- Holds a small plastic hose on a barbed nipple, tightened and undone by fingers alone.
- Hose: FEP, 2.5 mm outside, 1.5 mm inside. The nut is threaded onto it first and must slide along it.
- Stainless nipple, measured from its shoulder: M5 x 0.5 thread from 1 to 8 mm, where the hose stops; a barb 2.2 mm across at 10 mm, tapering to 1.5 mm at 12.5 mm.
- Tightened, the nut should stand 2 mm off the shoulder, with at least 1 mm left for drawing up later.
- One nipple runs beside a wall 4.95 mm from its axis. Three each sit in a hole 12 mm across whose mouth is 8.5 mm beyond the shoulder.
- Inside: water at 1.5 bar, or vacuum at 200 mbar absolute.
- Wiped with alcohol at times.
- Eight per instrument, so 1,600 a year.

The seal is the hose itself, pinched between the barb's taper and an edge in the nut.

That edge begins a 2.65 mm eye, 8.75 mm from the open end, so it meets the taper 0.75 mm past the barb. The taper is 1.99 mm across there, and the stretched hose wall is about 0.42 mm thick. The gap is (2.65 - 1.99)/2 = 0.33 mm, a squeeze of a fifth. The eye still slides freely along the 2.5 mm hose.

The M5 x 0.5 thread is 7.5 mm deep, so the nut can be drawn up 1.5 mm further as the plastic relaxes. The first 0.75 mm of that tightens the pinch; then the edge has reached the barb's widest point.

At 8.5 mm across, the nut clears the nearby wall by 0.7 mm. It is 12 mm long, which leaves 5.5 mm outside the deep hole to grip, and it is knurled over its full length.

With 1,600 a year I want short cycles: free-cutting brass, turned, bored and knurled from bar, then nickel plated. Brass also runs well on the stainless thread.

The model, in FreeCAD:

```python
"""Union nut. z runs from its open end, which stands 2 mm off the nipple's shoulder once tightened."""

import FreeCAD as App
import Part
from FreeCAD import Vector

UNION_D = 8.5
UNION_L = 12
UNION_TAP, UNION_DEPTH, UNION_EYE = 7.5, 8.4, 2.65  # the nut can be drawn up 1.5 further


def turned(*steps):
    """Revolves (diameter, z) points about the z axis."""
    points = [Vector(0, 0, steps[0][1])]
    points += [Vector(d / 2, 0, z) for d, z in steps]
    points += [Vector(0, 0, steps[-1][1]), points[0]]
    section = Part.Face(Part.makePolygon(points))
    return section.revolve(Vector(0, 0, 0), Vector(0, 0, 1), 360)


def knurl(d, z, length, teeth):
    groove = Part.makeBox(0.3, 0.3, length, Vector(-0.15, -0.15, z))
    groove.rotate(Vector(0, 0, 0), Vector(0, 0, 1), 45)
    groove.translate(Vector(d / 2, 0, 0))
    return [groove.rotated(Vector(0, 0, 0), Vector(0, 0, 1), i * 360 / teeth) for i in range(teeth)]


nut = Part.makeCylinder(UNION_D / 2, UNION_L)
nut = nut.makeChamfer(0.3, [e for e in nut.Edges if isinstance(e.Curve, Part.Circle)])
nut = nut.cut(knurl(UNION_D, 0, UNION_L, 30))
# The eye's edge squeezes the hose's wall by a fifth on the barb's cone
nut = nut.cut(turned((5, 0), (5, UNION_TAP), (4.5, UNION_TAP), (4.5, UNION_DEPTH), (UNION_EYE, UNION_DEPTH + 0.35), (UNION_EYE, UNION_L)))

result = nut
Part.show(result)
```
